A holder slides 25 mm inside a slotted housing. One part, standing up through the slot, must bring suction into the holder, keep it from turning and end its backward stroke.

Heights are from the holder's axis.
- Holder: a flat seat 11 mm across at 11 mm, with an M6 thread below it. Nothing may reach lower than 4.25 mm.
- Housing: the slot is 10.2 mm wide with round ends. Its walls reach up to 16.5 mm.
- On top goes a push-in fitting with an M5 thread 4 mm long and a 12 mm hexagon. Its seat may be at most 45 mm up.
- If the holder jams, the slot's end pushes on the part with 360 N.
- It must be tightened from outside the housing.
- 12 pieces a year, in room air.

A turned stem of 303 stainless does all three jobs. It slides in the slot without rusting and needs no plating.

The body is 10 mm across, which leaves 0.2 mm of play in the slot, and 25 mm long, so the fitting sits 36 mm up. An M6 spigot 6 mm long ends 5 mm from the axis, clear of the holder's bore. A 4.6 mm relief lets the body seat squarely.

That neck, with its 2.5 mm bore, is the weakest section: 11.7 mm². A jam of 360 N shears it at 31 MPa. At the top of the slot's wall the lever is 5.5 mm, which adds about 400 N of pull, or 34 MPa.

Flats 8 mm apart lie from 21 to 27 mm up, above the housing, so a spanner reaches them. The M5 port is 6 mm deep for the fitting's 4 mm.

The part in build123d (millimetres):

```python
"""Vacuum stem, drawn along X: +X is up, and x = 0 is the holder's seat, 11 mm above the holder's axis."""

import math
from build123d import *

PITCH = {3: 0.5, 4: 0.7, 5: 0.8, 6: 1}
POINT = math.tan(math.radians(31)) / 2  # length of a 118 degree drill point, per mm of diameter
STEM_D = 10
STEM_SEAT = 11
STEM_TOP = 36
STEM_L, STEM_THREAD_L, STEM_RELIEF, STEM_BORE, STEM_PORT_L, STEM_FLATS = STEM_TOP - STEM_SEAT, 6, (4.6, 1.6), 2.5, 6, (8, 10, 16)


def facing(way, level, pattern, origin=Vector()):
    """Places on a face that looks along way and lies at level; the pattern is taken from origin."""
    k = "XYZ".index(way[1])
    u, v = (n for i, n in enumerate(origin) if i != k)
    normal = [float(way[0] + "1") if i == k else 0 for i in range(3)]
    return [Plane(origin=[a - u, b - v][:k] + [level] + [a - u, b - v][k:], z_dir=normal).location for a, b in pattern]


def round_tool(*corners):
    """A hole from its mouth down, by (diameter, depth) corners."""
    points = [(0, 0, 0), *((d / 2, 0, -depth) for d, depth in corners)]
    points += [(0, 0, points[-1][2])] if points[-1][0] else []
    return Solid.revolve(Face(Wire.make_polygon(points)), 360, Axis.Z)


def plain(d, depth):
    return round_tool((d, 0), (d, depth))


def tapped(d, depth, pitch=None, pilot=None):
    pitch = pitch or PITCH[d]
    core, pilot = d - pitch, pilot or depth + 2.5 * pitch
    return round_tool((d, 0), (d, depth), (core, depth), (core, pilot), (0, pilot + POINT * core))


def holes(tool, way, level, pattern, origin=Vector()):
    with Locations(*facing(way, level, pattern, origin)):
        add(tool, mode=Mode.SUBTRACT)


def stepped(start, *steps):
    """Half section about X, from start through (diameter, end) steps."""
    points = [(start, 0)]
    for d, end in steps:
        points += [(points[-1][0], d / 2), (end, d / 2)]
    return Face(Wire.make_polygon([*points, (points[-1][0], 0)]))


def rims(piece, *spots):
    """The round edges about X at each (x, diameter)."""
    circles = piece.edges().filter_by(GeomType.CIRCLE)
    return [e for e in circles for x, d in spots if (e.arc_center - Vector(x, 0, 0)).length < 1e-4 and abs(2 * e.radius - d) < 1e-4]


def spanner_flats(across_flats, start, end):
    with Locations(*[((start + end) / 2, side * (across_flats / 2 + 5), 0) for side in (-1, 1)]):
        Box(end - start, 10, 40, mode=Mode.SUBTRACT)


neck, relief = STEM_RELIEF
with BuildPart() as stem:
    revolve(stepped(-STEM_THREAD_L, (6, -relief), (neck, 0), (STEM_D, STEM_L)), Axis.X)
    chamfer(rims(stem, (-STEM_THREAD_L, 6), (STEM_L, STEM_D)), 0.6)
    holes(plain(STEM_BORE, STEM_L + STEM_THREAD_L), "+X", STEM_L, [(0, 0)])
    holes(tapped(5, STEM_PORT_L), "+X", STEM_L, [(0, 0)])  # M5 port
    spanner_flats(*STEM_FLATS)

result = stem.part
```
